One small pin has to hold a damper's foot valve together and guide its moving disc. Take the top face of the valve body as zero.

Below zero the pin passes through 7 mm of body, 0.8 mm of shims and a 1 mm washer, all with 4.1 mm holes, and clamps them for life. There is 2.7 mm of free height under the washer. Above zero lies a disc 0.4 mm thick with a 5.2 mm hole. It must lift exactly 1 mm and then stop. A light spring, 8.5 mm outside and 7.5 mm in the bore, stands on the disc and needs an upper seat 5.4 mm above zero.

The piston's nut never comes nearer than 25 mm. At 80 bar, oil pushes the shims off with about 120 N. All of it works in clean oil. We use 100,000 a year.

The diameters can all step down from one end, which suits cold heading. I use soft C10C steel, so the plain end can be riveted after assembly.

From the top, a head 10 mm across and 1.5 mm thick holds the spring. Below it a 7 mm step, 4 mm long, guides the spring with 0.25 mm a side and stops the disc, whose 5.2 mm hole cannot pass it. The next step is 5 mm across and 1.4 mm long: 0.4 mm for the disc and 1 mm for its lift. Its lower face rests on the body, so clamping does not pinch the disc.

The 4 mm shank is 8.8 mm long, the full thickness of body, shims and washer. Its end is riveted to 6 mm across and 1.5 mm high, inside the free 2.7 mm. At 120 N the shank carries under 10 MPa.

The part in CadQuery (millimetres):

```python
"""Foot pin."""

import cadquery as cq

FOOT_SPRING = dict(wire=0.5, outer=8.5, active=3, fitted=5, free=6.5)  # opens at 0.2 bar
DISC_T = 0.4
FOOT_STACK = 4
SHIM_T = 0.2
CLAMP_T = 1
FOOT_FLANGE_H = 3.5
FOOT_SPIGOT_H = 3.5
FOOT_LIFT = 1
PIN_D = 4
PIN_GUIDE_D = 5
PIN_STOP_D = 7
PIN_HEAD_D, PIN_HEAD_H, RIVET_D, RIVET_H = 10, 1.5, 6, 1.5
PIN_GRIP = FOOT_SPIGOT_H + FOOT_FLANGE_H + FOOT_STACK * SHIM_T + CLAMP_T

pin = cq.Workplane("XY").circle(PIN_D / 2).extrude(-PIN_GRIP)
for d, h in ((PIN_GUIDE_D, DISC_T + FOOT_LIFT), (PIN_STOP_D, FOOT_SPRING["fitted"] - FOOT_LIFT), (PIN_HEAD_D, PIN_HEAD_H)):
    pin = pin.faces(">Z").workplane().circle(d / 2).extrude(h)
pin = pin.faces("<Z").workplane().circle(RIVET_D / 2).extrude(RIVET_H)  # as riveted

result = pin
```
